A belt-driven table axis ends in a plate that closes its profile, holds the cover, takes the belt's pull and stops a runaway table. The same plate should serve both ends of both axes: 1,600 a year. Positions are from the middle of the profile's underside.

- Profile end: 128 mm wide, 38 high, with M4 screw ports at ±48 mm, 34 high.
- Cover: 126 mm wide inside from 47 mm up, roof at 51.5 mm. It runs 8 mm past the profile and takes M3 screws at ±30 mm, 4 mm from its end.
- Belt tensioning screw: M4, on the middle line at 20.5 mm, pulling 250 N. Its head must not stand out.
- Two buffers with M4 studs at ±40.5 mm, 42.5 high. A table of 12.3 kg at 0.8 m/s stops in about 5 mm.
- Moving saddle legs pass 70 mm from the middle.

The table brings 0.5 x 12.3 x 0.8² = 3.9 J. Stopped in 5 mm with a rising force, that peaks near 1.6 kN. The plate tips about its lower edge, so the two screws share 1.6 x 42.5 / 34 = 2 kN, which M4 takes easily.

I mill it from 6061 flat bar, 8 mm thick, so it ends flush with the cover. That thickness gives the buffer studs full threads and leaves room for M3 holes in the top edge to hold the cover. The tensioning screw's head drops into a 4.5 mm deep counterbore, with 3.5 mm of metal under it for the 250 N.

The plate is 128 mm wide like the profile. Its top corners are cut back from 45 mm up, so they pass inside the cover. All holes are symmetrical, so one plate fits every end.

The model, in FreeCAD:

```python
"""Y end plate. Its outer face is X = 0."""

import FreeCAD as App
import Part
from FreeCAD import Vector


def both(size, middle=0):
    return (middle - size, middle + size)


NX = Vector(-1, 0, 0)
PZ = Vector(0, 0, 1)
PITCH = {3: 0.5, 4: 0.7, 5: 0.8, 6: 1, 8: 1.25}
CORE = {3: 2.5, 4: 3.3, 5: 4.2, 6: 5, 8: 6.8}
CLEAR = {3: 3.4, 4: 4.5, 5: 5.5, 6: 6.6}
COUNTERBORE = {3: 6.2, 4: 7.8, 5: 9.5}
BELT_Z = 20.5
SADDLE_Z = 39
SADDLE_T = 7
TENSION_SEAT = -31.5
BUFFER_Z = SADDLE_Z + SADDLE_T / 2
Y_IDLER = 36
Y_BUFFERS = both(40.5)
BED_HALF = 64
END_T = 8
BED_PORTS = [(y, 34) for y in both(48)]
Y_COVER_TOP = 54
COVER_T = 2.5
Y_COVER_SCREWS = both(30)


def drill(shape, points, way, d, depth):
    """Holes into a face that looks along way."""
    return shape.cut([Part.makeCylinder(d / 2, depth, p, way * -1) for p in points])


def tap(shape, points, way, m, depth, blind=True):
    shape = drill(shape, points, way, m, depth)
    if blind:
        shape = drill(shape, points, way, CORE[m], depth + 2 * PITCH[m])
    return shape


def counterbore(shape, points, way, m, depth, sunk):
    shape = drill(shape, points, way, CLEAR[m], depth)
    return drill(shape, points, way, COUNTERBORE[m], sunk)


top = Y_COVER_TOP - COVER_T
edge = [(BED_HALF, 0), (BED_HALF, top - 6.5), (BED_HALF - 5, top)]
outline = [Vector(0, y, z) for y, z in edge + [(-y, z) for y, z in edge[::-1]]]
piece = Part.Face(Part.makePolygon(outline + outline[:1])).extrude(Vector(END_T, 0, 0))
piece = drill(piece, [Vector(0, y, z) for y, z in BED_PORTS], NX, CLEAR[4], END_T)
piece = counterbore(piece, [Vector(0, 0, BELT_Z)], NX, 4, END_T, Y_IDLER + TENSION_SEAT)
piece = tap(piece, [Vector(END_T / 2, y, top) for y in Y_COVER_SCREWS], PZ, 3, 7)
piece = tap(piece, [Vector(0, y, BUFFER_Z) for y in Y_BUFFERS], NX, 4, END_T, blind=False)

result = piece
Part.show(result)
```
